We lock the scoops of a model grab to their carrier bars with small pins, driven in from the side with a hand press. Depths are from the outer face of the scoop's side plate.

The plate is zinc, 0.95 mm thick there, with a 1.4 mm hole and a 90° countersink 2 mm across. The bar's end, also zinc, begins 0.05 mm behind it, and its 1.4 mm hole ends 5.2 mm below the face. A key between plate and bar sets the angle and takes most of the twist. The pin has to stop the scoop from sliding off and take about 5 N across it.

It is driven after painting and stays in view, so it must stop at the same depth every time and stand no more than 0.2 mm proud. Each grab takes four: 20,000 a year.

At 20,000 a year and this size, the pin should come straight from wire. It is cut, headed and pointed in one blow, then knurled and zinc-plated. C10C steel is made for that.

The knurl measures 1.5 mm over its crests, for holes of 1.4 mm, so it bites into both plate and bar. A 0.4 mm taper at the tip finds the second hole.

The head is only 1.8 mm across, with a 45° underside. It lands in the 2 mm countersink with 0.1 mm standing proud. It can't stop a hard pull on its own: it bears on a ring from 1.5 to 1.8 mm across, about 0.8 mm², where the zinc gives way at a few hundred newtons, and a hand press can exceed that. So the punch needs a recess 0.1 mm deep for the head; its rim then lands on the plate and ends the stroke at the same depth every time.

The length is 4.5 mm. The tip then lies 4.4 mm below the face, with 3.4 mm of the pin in the bar and 0.8 mm to spare before the hole ends. Across the pin, 5 N on about 1.5 mm² is 3 MPa.

The part in build123d (millimetres):

```python
"""Shell pin."""

from build123d import *

PIN_CHAMFER = 0.15
PIN_PROUD = 0.1
SHELL_PIN_D = 1.5
SHELL_PIN_L = 4.5
SHELL_PIN_HEAD, SHELL_PIN_SINK = 1.8, 2  # the head stops in a countersink of the plate
PIN_LEAD = 0.4  # taper at the tip of a knurled pin


def shell_pin_profile():
    """Radius and height from the tip to the head; z = 0 is the face of the plate."""
    r, head, sink, top = SHELL_PIN_D / 2, SHELL_PIN_HEAD / 2, SHELL_PIN_SINK / 2, PIN_PROUD
    return [(0, top - SHELL_PIN_L), (r - PIN_CHAMFER, top - SHELL_PIN_L), (r, top + PIN_LEAD - SHELL_PIN_L), (r, r - sink), (head, head - sink),
            (head, top - PIN_CHAMFER), (head - PIN_CHAMFER, top), (0, top)]


# the knurl is drawn as a plain round over its crests
with BuildPart() as pin:
    with BuildSketch(Plane.XZ):
        Polygon(shell_pin_profile(), align=None)
    revolve(axis=Axis.Z)

result = pin.part
```
